An optical encoder reads a glass disc that spins at up to 6000 rpm. This part fences the disc off from dust and loose wires. Heights are from the top of the metal carrier it sits on, radii from the axis.

- Disc: 33.2 mm in diameter, between 3.5 and 4.5 mm up.
- A circuit board lies 6.5 mm up. A chip under it reaches out to 16.7 mm radius.
- The carrier has a centring step 35 mm in diameter and 1 mm high, and two M2 threads at 22.5 mm radius, at 0° and 180°.
- Board posts at 90°, 205° and 325°; their feet come in to 19.6 mm radius.
- 5 mm screw heads at 24 mm radius, at 30°, 150° and 245°.
- About 95 °C.
- 60,000 a year.

There is a narrow ring of free space between the disc's edge at 16.6 mm and the posts' feet at 19.6 mm. A wall of 1.4 mm fits in it: 1.1 mm clear of the disc, and 38.4 mm across outside, 0.4 mm clear of the feet.

The ring is 6.2 mm high and ends 0.3 mm below the board. That leaves dust only a thin gap, while the board still rests on its posts and not on the ring. At the foot the bore is 35.5 mm, so it drops over the carrier's step and is centred by it.

Two flat lugs, 6 mm wide and 1.4 mm thick, reach the threads at 0° and 180° and pass between posts and screw heads. Their holes are 2.4 mm.

Nothing loads it, so it is a simple moulding with even walls and 1° of draft. PBT-GF30 keeps its shape at 95 °C.

The part in build123d (millimetres):

```python
"""Dust ring."""

import math
from build123d import *

DUST_BORE, DUST_WALL, DUST_H, DUST_LUG_R, DUST_LUG_W, DUST_HOLE = 35.3, 1.4, 6.2, 22.5, 6, 2.4


def slope(degrees):
    return math.tan(math.radians(degrees))


DUST_SCREWS = [(DUST_LUG_R, 0), (-DUST_LUG_R, 0)]
BOTTOM = (Align.CENTER, Align.CENTER, Align.MIN)


def dust_ring_body():
    with BuildPart() as body:
        with BuildSketch():
            Circle(DUST_BORE / 2 + DUST_WALL + 0.15)
        extrude(amount=DUST_H, taper=1)
        with BuildSketch():
            SlotCenterToCenter(2 * DUST_LUG_R, DUST_LUG_W)
        extrude(amount=DUST_WALL, taper=1)
    return body.part


with BuildPart() as dust:
    add(dust_ring_body())
    Cone(DUST_BORE / 2 + DUST_H * slope(1), DUST_BORE / 2, DUST_H, align=BOTTOM, mode=Mode.SUBTRACT)
    with Locations(*DUST_SCREWS):
        Hole(DUST_HOLE / 2)

result = dust.part
```
